A laser scanner looks out through a tubular acrylic window, and its front end is open. This part closes it. Datum: the window's front end, on the axis.

- Window: slightly conical, narrowing to the front by 4 degrees a side. At the datum it is 104 mm outside and 98 mm inside. Acrylic swells with heat much more than metal.
- The beam leaves all round, between 19 and 35 mm behind the datum. Nothing may enter it.
- A mirror holder, 50 mm across, spins inside at 6,000 rpm and reaches 7 mm ahead of the datum.
- A disc, 85 mm across and 5 mm thick, is fixed to the front by one central M6 x 16 screw.
- The joint must keep water out and bear a 100 N pull by hand.
- The front end takes the first knock.
- Ten a year.

The joint with the acrylic decides the shape. I turn the cap from 6061-T6 and bond it with silicone, which seals and gives as the window swells.

A lip 97.2 mm across enters the window by 12 mm. It leaves 0.4 mm for silicone at the window's end, more further in because of the cone, and stays 7 mm short of the beam. The bond covers π × 97.2 × 12 = 3,660 mm², so a 100 N pull is 0.03 MPa.

Outside, the cap is 112 mm across and stands 4 mm proud of the window's end all round, so it meets a knock first. Its front edge is rounded to 8 mm.

The inside is hollowed to 90 mm, reaching 22 mm ahead of the window's end. That leaves 15 mm before the spinning holder. The remaining 19 mm nose takes an M6 thread 12.5 mm deep without breaking through, so no water enters by the screw.

The model, in CadQuery:

```python
"""Scanner cap. z runs forward along the axis; the window's front end, the datum, is at z = WINDOW_END, 125 mm."""

import math
import cadquery as cq

PITCH = {3: 0.5, 4: 0.7, 5: 0.8, 6: 1, 8: 1.25, 12: 1.5, 16: 1.5, 20: 1.5}  # M12 to M20 are the fine threads of glands and sockets
BARREL_L = 68
WINDOW_D = 112
WINDOW_WALL = 3
WINDOW_L = 57
CAP_D = 112
CAP_L = 41
WINDOW_LEAN = 4  # degrees a side, so that the window's own reflection leaves 8 degrees off the beam
CAP_BORE, CAP_FLOOR, WINDOW_LAP, WINDOW_GLUE = 90, 19, 12, 0.4  # silicone takes up the acrylic's swelling with heat
WINDOW_END = BARREL_L + WINDOW_L
CAP_END = WINDOW_END + CAP_L
WINDOW_TAPER = math.tan(math.radians(WINDOW_LEAN))
CAP_LIP_R = round(WINDOW_D / 2 - WINDOW_WALL - WINDOW_GLUE - WINDOW_L * WINDOW_TAPER, 1)
TAP_SIZE, TAP_DEPTH = 6, 12.5  # depth of the thread

# Head, with the lip that laps into the window
cap = (
    cq.Workplane("XY", origin=(0, 0, WINDOW_END))
    .circle(CAP_D / 2)
    .extrude(CAP_L)
    .faces(">Z").edges().fillet(8)
    .faces("<Z").edges().chamfer(1)
    .faces("<Z").workplane()
    .circle(CAP_LIP_R)
    .extrude(WINDOW_LAP)
)
cap = cap.faces("|Z").faces("<Z[1]").edges(cq.selectors.RadiusNthSelector(0)).fillet(0.5)
cap = cap.faces("<Z").edges().chamfer(0.5)

# Bore, up to the floor
bore = (
    cq.Workplane("XY", origin=(0, 0, WINDOW_END - WINDOW_LAP))
    .circle(CAP_BORE / 2)
    .extrude(CAP_L - CAP_FLOOR + WINDOW_LAP)
    .faces(">Z").edges().fillet(2)
)
cap = cap.cut(bore)

# Tapped hole: core, then thread
cap = (
    cap.faces(">Z").workplane(origin=(0, 0, CAP_END))
    .hole(TAP_SIZE - PITCH[TAP_SIZE], TAP_DEPTH + 3 * PITCH[TAP_SIZE])
    .faces(">Z").workplane(origin=(0, 0, CAP_END))
    .hole(TAP_SIZE, TAP_DEPTH)
)

result = cap
```
